We need the upper half of the joint between two 6 mm aluminium tubes on the right of a small quadcopter. One is the side tube, with a rotor at each end. The other is the arm that leads to the body.

Datum: the middle of the side tube's axis, in the plane of both axes. The arm's axis starts 2.2 mm toward the tail and runs to the body, swept 12° toward the nose. The arm tube begins 3.9 mm along it.

Both tubes have 3.2 mm holes through both walls, square to the plane: 7.7 mm each side of the datum on the side tube, and 8.2 mm along the arm. Motor leads of 0.7 mm pass these holes inside the 5.0 mm bores.

The lower half stops 0.15 mm below the plane. It fills the lower holes up to 1.65 mm below the axes, and brings up a 1.4 × 6 thread-forming screw at each, head seated 3.7 mm below.

A hard landing puts 3 N on the side tube, 40 mm from the datum. 100,000 a year.

Clamping the tubes and pinning them through their holes gives both grip and position. The part is injection moulded in ABS, which takes thread-forming screws. Everything draws square to the plane of the axes, so the mould needs no slides.

The sleeves are half octagons, 8 mm across flats, which leaves 1.0 mm over the tube. One runs 21.4 mm along the side tube and the other reaches 11.3 mm up the arm, so each covers its holes. A 1.4 mm web fills the acute corner between them.

Three posts hang through the upper holes, about 3.17 mm thick at the tube's wall and 3.06 near the tip. They end 1.5 mm below the axes, 0.15 mm short of the lower half's spigots. With the same gap between the halves, the screws squeeze the tubes first.

Each post has a 1.1 mm pilot, in which the screw reaches 6 − 3.7 + 1.5 = 3.8 mm. The cones at the tips turn aside only a lead near the edge. The flat end is still 3.06 − 2 × 0.35 = 2.36 mm across, and can trap a lead against the spigot, in the screw's way. So before this half goes on, the leads must be pushed to the sides with a blunt probe through the upper holes, until none is seen to cross a hole.

The part in CadQuery (millimetres):

```python
"""Tee top right."""

import math
import cadquery as cq

SCREW_D = 1.4
FRAME_SCREW = 6
PILOT_D = 1.1
TUBE_D = 6
PEG_D, PEG_NOSE, SPIGOT_TOP = 3.16, 0.35, 1.65  # spigot and post in a cross hole; they meet this far below the tube's axis
PEG_DRAFT = 0.8  # degrees
SLEEVE, SLEEVE_FLAT = 8, 3.2  # octagon: across flats, and the width of a flat
SLEEVE_SEAT = 3.7  # screw seat, from the tube's axis
GRIP = 0.15  # a sleeve's halves and its post stand off by this, so that the screw squeezes the tube
ARM_SWEEP = 12
ARM_Y = 2.2  # where the arm's axis meets the side tube's
TEE_LENGTH, TEE_BRANCH = 21.4, 11.3
TEE_SCREW, BRANCH_SCREW = 7.7, 8.2
TEE_WEB = 4
sin = lambda degrees: math.sin(math.radians(degrees))
cos = lambda degrees: math.cos(math.radians(degrees))
tan = lambda degrees: math.tan(math.radians(degrees))
BRANCH = cq.Plane(origin=(0, -ARM_Y, 0), xDir=(-sin(ARM_SWEEP), cos(ARM_SWEEP), 0), normal=(cos(ARM_SWEEP), sin(ARM_SWEEP), 0))  # the arm, before the last step mirrors the part to the right
branch_screw = BRANCH.toWorldCoords((0, 0, BRANCH_SCREW))
TEE_SCREWS = [(0, TEE_SCREW), (0, -TEE_SCREW), (branch_screw.x, branch_screw.y)]


def half_sleeve(plane, start, end):
    """Upper half of an octagonal sleeve along the plane's normal."""
    r, flat = SLEEVE / 2, SLEEVE_FLAT / 2
    return (
        cq.Workplane(plane)
        .workplane(offset=start)
        .polyline([(r, 0), (r - 0.06, flat), (flat, r), (-flat, r), (-r + 0.06, flat), (-r, 0)])
        .close()
        .extrude(end - start)
    )


def tube_seat(plane, start, end, d=TUBE_D):
    return cq.Workplane(plane).workplane(offset=start).circle(d / 2).extrude(end - start)


def sleeve_post(at):
    """Hangs from the upper half of a sleeve through the tube's upper wall, and takes the screw."""
    tip = -SPIGOT_TOP + GRIP
    top = TUBE_D / 2 + 0.4
    pilot_end = -SLEEVE_SEAT + FRAME_SCREW + 0.6
    r = (PEG_D - 0.1) / 2
    return (
        cq.Workplane("XZ")
        .polyline([
            (SCREW_D / 2, tip),
            (r - PEG_NOSE, tip),
            (r, tip + PEG_NOSE),
            (r + (top - tip - PEG_NOSE) * tan(PEG_DRAFT), top),
            (0, top),
            (0, pilot_end),
            (PILOT_D / 2, pilot_end),
            (PILOT_D / 2, tip + (SCREW_D - PILOT_D) / 2),  # lead-in
        ])
        .close()
        .revolve(360, (0, 0), (0, 1))
        .translate((*at, 0))
    )


run = cq.Plane.named("XZ")
root = BRANCH.toWorldCoords((SLEEVE / 2 - 0.5, 0, SLEEVE / 2))
web_end = root + BRANCH.zDir * (TEE_WEB + 1.5)
web = (
    cq.Workplane("XY")
    .moveTo(SLEEVE / 2 - 0.3, root.y + TEE_WEB + 1)
    .radiusArc((web_end.x, web_end.y), -1.5 * TEE_WEB)
    .lineTo(SLEEVE / 2 - 0.3, root.y - 0.5)
    .close()
    .extrude(1.4)
)

tee = (
    half_sleeve(run, -TEE_LENGTH / 2, TEE_LENGTH / 2)
    .union(half_sleeve(BRANCH, 0, TEE_BRANCH))
    .union(web)
    .cut(tube_seat(run, -TEE_LENGTH, TEE_LENGTH))
    .cut(tube_seat(BRANCH, 0.7, TEE_LENGTH, TUBE_D + 0.02))
)
for at in TEE_SCREWS:
    tee = tee.union(sleeve_post(at))

result = tee.mirror("YZ")
```
